When a painting robot's elbow is set to zero, the fitter needs a clear mark on the lower arm to line up by eye or with a small gauge. The arm has a pad for it, with 5 mm rounded edges and two M4 threads, 9 mm above and below a middle point; from that point the pad reaches 10 mm toward the elbow's housing, 25 mm away from it, 24 mm up and 22 mm down. The mark has to lie level with the middle point on the housing's side, stay readable after years of overspray and wiping, and be replaceable; it carries no load, and 400 are made a year.

A line painted or scratched on the casting would vanish under overspray, and a cut edge won't. The mark is therefore a notch, 4 mm wide and 5 mm deep, in the edge of a small steel plate that faces the housing. It can be cleaned with a scraper and felt with a gauge.

The plate is 18 × 32 mm, so it stays within the pad's outline and leaves room for both screw heads beside the notch. Two 4.5 mm holes give the M4 screws a quarter of a millimetre each way to set the mark before they are tightened.

It is 4 mm thick, so the notch has depth to hold a gauge. Laser cutting gives outline, notch and holes in one pass with no tooling. Zinc plating keeps the edge from rusting, and a damaged plate comes off with two screws.

The part in CadQuery (millimetres):

```python
"""Zero plate."""

import cadquery as cq

CLEARANCE = {3: 3.4, 4: 4.5, 5: 5.5, 6: 6.6, 8: 9, 10: 11, 12: 13.5, 16: 18}
PANEL = 4
ZERO_PLATE_SCREWS = [(0, -9), (0, 9)]


def zero_plate(thickness):
    """The elbow's zero mark is its notch."""
    plate = cq.Workplane("XY").box(18, 32, thickness, centered=(True, True, False)).edges("|Z").fillet(2)
    notch = cq.Workplane("XY").box(5, 4, thickness, centered=(False, True, False)).translate((-9, 0, 0))
    return (
        plate.cut(notch)
        .edges("|Z")
        .edges(cq.selectors.BoxSelector((-10, -3, -1), (-3, 3, thickness + 1)))
        .fillet(0.5)
        .faces(">Z")
        .workplane(origin=(0, 0, thickness))
        .pushPoints(ZERO_PLATE_SCREWS)
        .hole(CLEARANCE[4])
    )


thickness = PANEL

result = zero_plate(thickness)
```
